The wearer of an air-driven glove shuts off single fingers with small quarter-turn cocks. This is the fixed body of one; 150,000 are needed a year.

Datum: the crossing of the air axis (x) and the turning axis (z, up).

- Tubes: silicone, 3 mm bore and 6 mm outside, on both sides along x. The next fitting's barb in one of them has its tip at x = 11.6.
- Plug: stem 4.6 mm across, journal 6.5 mm across above z = 3.5, shoulder at z = 5.65. Two opposite lugs, 45° wide, reach down to z = 4.1. They are centred on the air axis when the cock is open, and it shuts anticlockwise, seen from above. Its split end springs out under the body at z = −6.55.
- Soft liner round the stem: 7.0 mm outside and 4.8 mm long, centred on z = 0, with two notches 1.3 mm wide from its lower end up to z = 0, square to x. It must not turn.
- Turn: 90° between firm stops, at about 35 N mm.
- Air: +125 to −82 kPa. The glove's cloth lies at z = −8.5.

The body needs a smooth bearing for the plug and a rim that the plug can snap under, so I mould it in acetal.

The barrel is 9 mm across and runs from z = −6.4 to 5.5. That leaves 0.15 mm of play to the plug's shoulder and to its sprung end. The 6.8 mm bore squeezes the 7.0 mm liner. Two ribs, 1.2 mm wide and 0.4 mm high, enter the liner's notches to stop it turning. They end at z = 0, so they also hold its port level with the air bore.

The stops are two notches in the rim, each 135° wide. With 45° lugs that leaves exactly 90° of turn.

Each barb is 7 mm long with its tip at 11.5 mm, just short of its neighbour. A 2 mm bore runs straight through. The mould parts along the barbs, with side cores for the barrel and both bores.

The part in CadQuery (millimetres):

```python
"""Cock body."""

import cadquery as cq

BARB_L = 7
BARB_CONE = 2.2
AIR_BORE = 2
TUBE_BARB = (3.2, 4, 4.5)
BARREL_R, BARREL_UNDER, BARREL_OVER = 4.5, 6.4, 5.5
BORE_R, GLAND_L, STEM_R, RUNNING = 3.4, 7, 2.3, 0.15
BORE_FLOOR = -GLAND_L / 2
LINER_KEY = (1.2, 0.4)
HANDLE_TOP = 12
HANDLE_L = 23
LUG_ANGLE, LUG_H, COCK_TURN = 45, 1.4, 90  # two lugs stop the quarter turn


def barb(size=TUBE_BARB, length=BARB_L, root=1):
    """A hose barb; its root reaches back into the wall that carries it."""
    tip, shank, ridge = (d / 2 for d in size)
    return (
        cq.Workplane("XY")
        .polyline([(-root, 0), (-root, shank), (length - BARB_CONE, shank), (length - BARB_CONE, ridge), (length, tip), (length, 0)])
        .close()
        .revolve(360, (0, 0), (1, 0))
    )


def sectors(start, angle, r, z, height):
    """Two opposite sectors about z."""
    sector = (
        cq.Workplane("XZ")
        .moveTo(STEM_R, z)
        .rect(r - STEM_R, height, centered=False)
        .revolve(angle, (0, 0), (0, 1))
        .rotate((0, 0, 0), (0, 0, 1), start)
    )
    return sector.union(sector.rotate((0, 0, 0), (0, 0, 1), 180))


def stop_notches():
    return sectors(-LUG_ANGLE / 2, LUG_ANGLE + COCK_TURN, BARREL_R + 1, BARREL_OVER - LUG_H - RUNNING, LUG_H + 1)


def liner_keys():
    """Two ribs in the bore. They end level with the ports, so that the squeezed liner grows both ways from there."""
    width, height = LINER_KEY
    return (
        cq.Workplane("XY", origin=(0, 0, BORE_FLOOR))
        .pushPoints([(0, -BORE_R), (0, BORE_R)])
        .rect(width, 2 * height)
        .extrude(-BORE_FLOOR)
    )


def make_cock_body():
    body = (
        cq.Workplane("XY", origin=(0, 0, -BARREL_UNDER))
        .circle(BARREL_R)
        .extrude(BARREL_UNDER + BARREL_OVER)
        .cut(cq.Workplane("XY", origin=(0, 0, BORE_FLOOR)).circle(BORE_R).extrude(HANDLE_TOP))
    )
    body = body.faces(">Z").edges(cq.selectors.RadiusNthSelector(0)).chamfer(0.2)
    nipple = barb().translate((BARREL_R, 0, 0))
    stem_hole = cq.Workplane("XY").circle(STEM_R + RUNNING).extrude(-HANDLE_TOP)
    air_bore = cq.Workplane("YZ").circle(AIR_BORE / 2).extrude(HANDLE_L, both=True)
    return (
        body.union(liner_keys())
        .union(nipple)
        .union(nipple.rotate((0, 0, 0), (0, 0, 1), 180))
        .cut(stem_hole)
        .cut(air_bore)
        .cut(stop_notches())
    )


result = make_cock_body()
```
